The camera boom of a field robot stands on an outrigger made of two ladders. When the boom rolls, the ladders are sheared sideways, and rungs alone let them lean. This part braces one bay between two rungs.

- The ladder's rails are aluminium 6061 tubes, 60 mm deep, with flat inner faces 315 mm apart.
- The rungs are 25 mm round tubes, 280 mm apart along the rails. Leave at least 15 mm beside each for its weld.
- Neighbouring bays slope opposite ways, and the same part must serve both.
- Load: 0.9 kN along the brace, push or pull, many times an hour.
- It hangs far ahead of the wheels, so every gram counts.
- Outdoors. 100 a year.

Stiffness at little mass is what counts, so I take a slim round tube, 16 x 1.5 mm, in weldable 6061-T6. It has 68 mm² of metal, and 0.9 kN gives 13 MPa. As a strut of 373 mm it would buckle only near 9 kN.

It crosses the 315 mm between the rails while it runs 200 mm along them. With the width of its ends it takes up about 219 mm of the 255 clear between rungs, and leaves some 18 mm at each for the weld.

Both ends are mitred by 32.4 degrees, and the cuts are parallel. The saw is set once for the whole batch, and the tube turned over fits the bay that slopes the other way.

Welded all round to both rails, a plain tube is sealed, and the hot air inside blows through the last of the weld. So a 3 mm hole vents it through one wall at half its length, far from the metal that the welds soften. The hole is on a side that faces a rung, so that it looks neither up nor down in either bay; one underneath would look up at the rain wherever the tube is turned over. Its edge sees about three times the 13 MPa, some 40, and 6061-T6 bears over 90 for many millions of loads. Once the welds are cold, a drop of sealant in the hole keeps water out.

The model, in FreeCAD:

```python
"""Ladder diagonal. Mitred alike at both ends, to lie between the rails."""

import math
import FreeCAD as App
import Part
from FreeCAD import Vector

STRINGER_X = 205
BEAM = (40, 60, 4)  # box section of posts, tower and arms
LADDER_RAIL = (25, 60, 3)
DIAGONAL = (16, 1.5)
DIAGONAL_RUN = 200
VENT = 3  # lets the hot air out while the second end is welded shut
PACKING = 2.5  # gap at each joint between weldments, which hold 2 either way in width; it is filled with 1 to 9 shims of 0.5
LADDER_X = STRINGER_X - BEAM[0] / 2 - PACKING - LADDER_RAIL[0] / 2
X, Z = Vector(1, 0, 0), Vector(0, 0, 1)


def rod(at, way, diameter, length):
    return Part.makeCylinder(diameter / 2, length, Vector(*at), way)


DIAGONAL_SPAN = 2 * LADDER_X - LADDER_RAIL[0]
DIAGONAL_LENGTH, DIAGONAL_MITRE = math.hypot(DIAGONAL_SPAN, DIAGONAL_RUN), math.degrees(math.atan2(DIAGONAL_RUN, DIAGONAL_SPAN))

diameter, wall = DIAGONAL
tube = rod((0, 0, -diameter), Z, diameter, DIAGONAL_LENGTH + 2 * diameter)
tube = tube.cut(rod((0, 0, -2 * diameter), Z, diameter - 2 * wall, DIAGONAL_LENGTH + 4 * diameter))

# the mitred ends are the sloping sides of a parallelogram
rise = diameter * math.tan(math.radians(DIAGONAL_MITRE))
outline = Part.makePolygon([
    Vector(-diameter, -diameter, -rise),
    Vector(diameter, -diameter, rise),
    Vector(diameter, -diameter, DIAGONAL_LENGTH + rise),
    Vector(-diameter, -diameter, DIAGONAL_LENGTH - rise),
    Vector(-diameter, -diameter, -rise),
])
tube = tube.common(Part.Face(outline).extrude(Vector(0, 2 * diameter, 0)))

tube = tube.cut(rod((0, 0, DIAGONAL_LENGTH / 2), -X, VENT, diameter))  # through the wall that faces a rung

result = tube
Part.show(result)
```
